Design the joint piece at the inner end of a drone's folding arm. It holds the arm's tube and turns on a hinge. 30,000 a year.

Datum: the hinge axis, with the arm in flight position.

- Tube: 28 mm, axis 27 mm above the hinge and rising 8° outward, its end 6 mm inboard of the point nearest the hinge, held over 48 mm, stopped from turning.
- Hinge: 5 mm screw in bushes of 7 mm outside diameter with 1 mm flanges, between cheeks 35.8 mm apart.
- Flight stop: two upright faces 21 mm inboard, 11 to 18 mm each side of the middle.
- Lock: a turning skirt, 43 to 52 mm above the hinge, must hold the piece against that stop. Its inner face is round, about an upright axis 31 mm inboard, with a radius of 14.5 mm at the lower rim (so 16.5 mm inboard) and 13.1 mm at the top.
- Folded, 102° down, it rests on two lips 6.5 mm inboard, 12 to 18 mm each side of the middle, 7 to 12.5 mm below the hinge.
- Thrust: 50 N upward, 408 mm out along the tube.
- A 5.5 mm power lead passes through into the tube.

Thrust gives 50 N x 408 mm = 20.4 N m about the hinge. The stop faces take it as low as 24 mm above the hinge, so heel and hinge each see up to 840 N. I therefore put the stop in the body itself: a heel whose upper part stands upright when the tube rises 8°.

At 30,000 a year a die pays, and A380 suits the shape. The die parts on the tube's axis, and one slide forms the socket with a 25 mm passage behind it for the lead. The casting leaves that passage with a sharp edge at the heel, and each fold bends the power lead over its lower side and draws it across, which can cut through to the cores. So the lower half of that edge has a 2 mm radius, cut after casting, because neither the die nor the slide could draw off it. The wall there is 4.3 mm, of which 2.3 mm stay flat, and the stop face lies above it.

Below, a channel leaves two lugs about 4 mm thick, reamed 7 mm in line for the bushes. Their soles lie 6.5 mm from the hinge and meet the lips when folded. On top, a small lug 8 mm wide stands up inside the lock's skirt, which draws the heel onto its stop. A boss tapped M3 takes the screw that keeps the tube from turning. Socket and hinge bore are cut in one jig.

The part in build123d (millimetres):

```python
"""Arm root. The origin lies on the tube's axis, at the point nearest the hinge, which is 27 mm below; x runs out along the tube, which rises 8 degrees in flight."""

import math
from collections import namedtuple
from build123d import *

DRAFT = 0.6
FIT = 0.05  # play of a bonded or clamped tube in its socket
HINGE_DROP = 27
LUG_R = 6.5
ARM_RISE = 8
ARM_FOLD = 102
TUBE_D = 28
ROOT_HALF, ROOT_HEEL, ROOT_MOUTH, ROOT_SEAT, ROOT_SCREW_X = 17, -17.4, 42, -6, 24
KEEPER_H = 4.5
LEAD_EDGE = 2  # radius of the passage's lower edge at the heel, over which the power lead bends when the arm folds
ALONG_X = Rot(0, 90, 0)
DOWN = (0, 0, -1)
PITCH = {2: 0.4, 3: 0.5, 4: 0.7, 6: 1}
Bore = namedtuple("Bore", "at along d depth kind sink", defaults=("drill", 0))  # kind: drill, ream or tap


def polar(r, angle):
    return r * math.cos(math.radians(angle)), r * math.sin(math.radians(angle))


def turned(point, angle):
    (x, y), (c, s) = point, polar(1, angle)
    return x * c - y * s, x * s + y * c


def lean(depth, draft=DRAFT):
    return depth * math.tan(math.radians(draft))


def frame(origin, z, x=None):
    return Location(Plane(origin, x_dir=x, z_dir=z))


def spun(profile, at=Location()):
    """The solid that an outline of (radius, z) sweeps about z."""
    return Solid.revolve(Face(Wire.make_polygon([(r, 0, z) for r, z in profile])), 360, Axis.Z).moved(at)


def peg(d, z0, z1, at=Location(), draft=1):
    """A drafted round, d across at z0 and narrower at z1."""
    return spun([(0, z0), (d / 2, z0), (d / 2 - lean(abs(z1 - z0), draft), z1), (0, z1)], at)


def outline(points, radius=0):
    points = list(points)
    anticlockwise = sum(a[0] * b[1] - a[1] * b[0] for a, b in zip(points, points[1:] + points[:1])) > 0
    face = Face(Wire.make_polygon([(x, y, 0) for x, y in (points if anticlockwise else points[::-1])]))
    return face.fillet_2d(radius, face.vertices()) if radius else face


def oblong(x0, x1, y0, y1, radius=0):
    return outline([(x0, y0), (x1, y0), (x1, y1), (x0, y1)], radius)


def drafted(face, z, up=0, down=0, draft=DRAFT, at=Location()):
    """A flat outline at height z, drawn up and down with its sides leaning in."""
    halves = [Solid.extrude_taper(face.face(), (0, 0, up), draft)] if up else []
    halves += [Solid.extrude_taper(face.face(), (0, 0, down), draft).mirror(Plane.XY)] if down else []
    return (halves[0].fuse(halves[1]).solid() if up and down else halves[0]).moved(at * Pos(0, 0, z))


def cut(*solids):
    if solids:
        add(list(solids), mode=Mode.SUBTRACT)


def drill_size(hole):
    """Diameter and full depth of the drill that opens a hole."""
    if hole.kind == "tap":
        return hole.d - PITCH[hole.d], hole.depth + 2 * PITCH[hole.d]
    return (round(hole.d - 0.25, 1), hole.depth + 0.5) if hole.kind == "ream" else (hole.d, hole.depth)


def drilling(hole):
    """The room that a hole takes, down to the drill's point."""
    d, depth = drill_size(hole)
    rim = max(hole.sink, hole.d) / 2
    mouth = [(rim, -0.5), (rim, 0), (hole.d / 2, rim - hole.d / 2)] if hole.sink else [(rim, -0.5)]
    step = [(hole.d / 2, hole.depth), (d / 2, hole.depth)] if d < hole.d else []
    return spun([(0, -0.5), *mouth, *step, (d / 2, depth), (0, depth + 0.3 * d)], frame(hole.at, hole.along))


def drill(holes):
    cut(*map(drilling, holes))


def socket_core(d, mouth, seat, passage=3, through=None, at=Location()):
    """The cored hole of a tube socket along x, with its cable passage."""
    r = d / 2 - 0.3 - lean(mouth - seat, 1)
    neck = seat + 0.3 - 0.6 * (r - passage / 2)
    end = [(0, neck)] if through is None else [(passage / 2 - lean(neck - through, 1.5), through), (0, through)]
    return spun([(0, mouth), (d / 2 - 0.3, mouth), (r, seat + 0.3), (passage / 2, neck), *end], at * ALONG_X)


def socket_bore(d, mouth, seat):
    return Bore((mouth, 0, 0), (-1, 0, 0), d + FIT, mouth - seat, "drill", d + 1)


def keeper_boss(x, d=TUBE_D):
    """On top of a socket along x. The tip of its screw stands in the tube's wall, so that the tube cannot turn."""
    return peg(8, d / 2 + 1, d / 2 + KEEPER_H, Pos(x, 0), 3)


def keeper_thread(x, d=TUBE_D):
    return Bore((x, 0, d / 2 + KEEPER_H), DOWN, 3, 6, "tap")


def edge_round(r, radius, arc, at=Location()):
    """What a cutter takes off a hole's edge to round it, over `arc` degrees about x. The hole opens toward -z; its radius is r at z = 0, where the round starts."""
    bend = [(r + radius + x, 0, z) for x, z in (polar(radius, a) for a in (180, 225, 270))]
    rest = [bend[2], (r + radius, 0, -2 * radius), (r - radius, 0, -2 * radius), (r - radius, 0, 0), bend[0]]
    profile = Wire([Edge.make_three_point_arc(*bend), *(Edge.make_line(a, b) for a, b in zip(rest, rest[1:]))])
    return Solid.revolve(Face(profile), arc, Axis.Z).moved(at * Rot(0, 0, -arc / 2))


ROOT_CORE = (TUBE_D, ROOT_MOUTH, ROOT_SEAT, 25, ROOT_HEEL - 4)
ROOT_HOLES = [socket_bore(*ROOT_CORE[:3]), keeper_thread(ROOT_SCREW_X),
              Bore((0, ROOT_HALF, -HINGE_DROP), (0, -1, 0), 7, 2 * ROOT_HALF + 1, "ream")]
holes = ROOT_HOLES

top, sole, rise = ROOT_HALF - 0.5, -HINGE_DROP - LUG_R, ARM_FOLD - ARM_RISE - 90 - DRAFT
start, end = ((x, z - HINGE_DROP) for x, z in (turned((along, -LUG_R), rise) for along in (0, 14)))
with BuildPart() as root:
    add(drafted(oblong(ROOT_HEEL, ROOT_MOUTH + 2, -ROOT_HALF, ROOT_HALF), 0, up=top, down=1 - sole))
    with BuildSketch(Plane.XZ):  # side view: the heel is upright when the arm is up; the sole lies on two lips when it is down
        with BuildLine():
            Polyline(start, end, (ROOT_MOUTH, -top - 2), (ROOT_MOUTH, top + 1), (ROOT_HEEL + lean(top + 1, ARM_RISE), top + 1), (ROOT_HEEL, 0),
                     (ROOT_HEEL + 0.6, -top), (-LUG_R - 1, -top - 2), (-LUG_R, -HINGE_DROP))
            RadiusArc((-LUG_R, -HINGE_DROP), start, -LUG_R)
        make_face()
    extrude(amount=20, both=True, mode=Mode.INTERSECT)
    with BuildSketch(Plane.YZ):  # chamfered shoulders
        Polygon((ROOT_HALF + 1, 8), (ROOT_HALF + 1, top + 2), (7.5, top + 2), align=None)
        mirror(about=Plane.YZ)
    extrude(amount=50, both=True, mode=Mode.SUBTRACT)
    cut(drafted(oblong(-30, 50, -13, 13), sole - 1, up=1 - sole - top, draft=2))  # channel between the lugs
    add(keeper_boss(ROOT_SCREW_X))
    add(drafted(oblong(-15, -10.52, -4, 4, 1.5), top - 1, up=9, draft=1))  # the lock's skirt wedges this lug, and draws the heel onto the flight stop
    cut(socket_core(*ROOT_CORE))
    drill(holes)
    # Cut after casting, square to the heel's lower half. It ends just under the stop face; the 0.02 lets it run out into heel and passage without a step.
    cut(edge_round(ROOT_CORE[3] / 2 - lean(ROOT_SEAT - ROOT_HEEL - LEAD_EDGE, 1.5) - 0.02, LEAD_EDGE, 170,
                   frame((ROOT_HEEL + LEAD_EDGE - 0.02, 0, 0), (top, 0, 0.6), (0.6, 0, -top))))

result = root.part
```
